- The running thread of a small screw drive that bends a prosthetic finger. It sits in the foot of a sliding aluminium nut and has to be replaceable.
- Runs on a stainless screw, 4 mm across with a lead of 1 mm, greased, at up to about 1,150 rpm.
- Datum: the nut's foot face. The nut has an M6 x 0.5 hole, 5.3 mm deep, with a clear bore of 4.2 mm beyond it.
- The nut slides in a bore of 7.8 mm, so nothing may be wider than that.
- With the finger shut, the screw's collar comes within 2.7 mm of the foot face. The screw's thread begins 1.6 mm beyond the collar.
- Pull along the axis, drawing this part out of the foot: 270 N in a full grip, 560 N standing still, 830 N once in an overload.
- Four to a hand, 1,000 a year.

Aluminium would gall on a stainless screw, so only this small piece is phosphor bronze. It is turned from bar, and its flats are milled.

Wear decides the length. The running thread goes through the whole 5.7 mm, which gives roughly π x 3.5 x 0.5 x 5.7 = 31 mm² of flank, and 270 N presses on it with 9 MPa. In the last few degrees before the finger is shut, up to 0.9 mm of it runs off the end of the screw's thread. The 4.8 mm left give 26 mm², and 10 MPa. Of the whole 5.7 mm, 3.7 mm sits in the nut. The other 2 mm is a head below the foot face, which still stays 0.7 mm off the screw's collar with the finger shut.

The head is 7.6 mm across, clear of the 7.8 mm bore, and seats on the foot. Two flats 7 mm apart take a spanner, so a worn insert can be changed. The M6 thread goes in with medium threadlocker, kept off the running thread, because the screw drags the insert loose whenever it opens the finger. That grade still gives way to a spanner. Under the head a relief of 5.3 mm lets the M6 thread finish cleanly and the head seat fully. Even if the relief carried the whole 830 N, it would see 830/9.5 = 87 MPa.

CAD program (FreeCAD, mm):

```python
"""Nut insert."""

import FreeCAD as App
import Part
from FreeCAD import Vector

NUT_FLANGE = (7.6, 5.5)
INSERT_THREAD = (6, 0.5)
INSERT_HEAD = 2
INSERT_RELIEF = (5.3, 1.1)
INSERT_L = 3.7
INSERT_FLATS = 7
SCREW_D = 4


def insert_profile():
    """(r, z) from the nut's foot."""
    head, r, (relief, neck) = NUT_FLANGE[0] / 2, INSERT_THREAD[0] / 2, INSERT_RELIEF
    return [(0, -INSERT_HEAD), (head - 0.3, -INSERT_HEAD), (head, 0.3 - INSERT_HEAD), (head, 0), (relief / 2, 0), (relief / 2, neck), (r, neck), (r, INSERT_L - 0.3), (r - 0.3, INSERT_L), (0, INSERT_L)]


points = [Vector(r, 0, z) for r, z in insert_profile()]
profile = Part.Face(Part.makePolygon(points + points[:1]))
nut_insert = profile.revolve(Vector(0, 0, 0), Vector(0, 0, 1), 360)
nut_insert = nut_insert.common(Part.makeBox(INSERT_FLATS, 9, 9, Vector(-INSERT_FLATS / 2, -4.5, -4.5)))  # flats for a spanner
nut_insert = nut_insert.cut(Part.makeCylinder(SCREW_D / 2, INSERT_HEAD + INSERT_L + 2, Vector(0, 0, -INSERT_HEAD - 1)))

result = nut_insert
Part.show(result)
```
